Between a rover's front frame member and its raised deck frame lies a narrow opening into the electronics bay. This part covers it and lets one camera lead through. Distances count rearward from the front edge of the frame member.

- The frame member's flat top runs from 0 to 20 and takes M3 screws at 10, 150 mm to each side of the middle.
- The deck frame rises at 50. Its side members stand 428 mm apart.
- The lead's grommet needs a 20 mm hole in a 1.5 mm panel, so that a USB plug can pass. It must open clear of the frame member, about 30 mm off the middle.
- Load: a tug on the lead.
- Dust and sun.
- One a year.

The grommet settles the thickness: 1.5 mm. A flat sheet of that thickness, milled from UV-stabilised polycarbonate, covers the opening and won't crack when the lead is tugged. A laser would char the edges, and plain polycarbonate turns brittle in the sun.

It measures 49.5 × 427 mm, which leaves 0.5 mm to the deck frame at the back and at each side. It rests on the 20 mm frame member and reaches freely over the rest.

The 20 mm hole is centred 35 mm from the front edge. It therefore starts 5 mm behind the frame member, and 4.5 mm of sheet remains between it and the rear edge. More than 5 mm nearer the front, the plug would catch on the member.

Two 3.4 mm holes take the M3 screws. Corners are rounded to 1.5 mm.

CAD program (FreeCAD, mm):

```python
"""Front shelf, its underside on z = 0.

x counts forward from the rover's middle: the frame member's front edge is at x = 350, and the deck frame rises at x = 300.
"""

import FreeCAD as App
import Part
from FreeCAD import Vector

RAIL = 20
BODY_X, BODY_Y = 350, 250
END_X, SIDE_Y = BODY_X - RAIL / 2, BODY_Y - RAIL / 2
COLLAR_LAP = 4  # the deck frame's side members stand this far on the rails along the rover's sides
UPRIGHT_Y = SIDE_Y - RAIL + COLLAR_LAP
COLLAR_END_L = 2 * UPRIGHT_Y - RAIL
WALL, SEAM = 1.5, 0.5
GROMMET_HOLE = 20  # passes an XT30 (2+2), VH or USB-A plug; the slit grommet is put round the lead afterwards
SHELF_X, SHELF_HOLE_X, SHELF_SCREW_Y = 300, 315, 150
FRONT_SHELF_HOLES = (-30,)
CLEAR = {2.5: 2.9, 3: 3.4, 4: 4.5, 5: 5.5, 6: 6.6, 8: 9}


def hole(d, depth, spots):
    return [Part.makeCylinder(d / 2, depth, Vector(*p), Vector(0, 0, -1)) for p in spots]


half = COLLAR_END_L / 2 - SEAM
part = Part.makeBox(BODY_X - SHELF_X - SEAM, 2 * half, WALL, Vector(SHELF_X + SEAM, -half, 0))
corners = [e for e in part.Edges if abs(e.CenterOfMass.z - WALL / 2) < 1e-6]
part = part.makeFillet(1.5, corners)

holes = hole(GROMMET_HOLE, WALL, [(SHELF_HOLE_X, y, WALL) for y in FRONT_SHELF_HOLES])
holes += hole(CLEAR[3], WALL, [(END_X, y, WALL) for y in (-SHELF_SCREW_Y, SHELF_SCREW_Y)])

result = part.cut(holes)
Part.show(result)
```
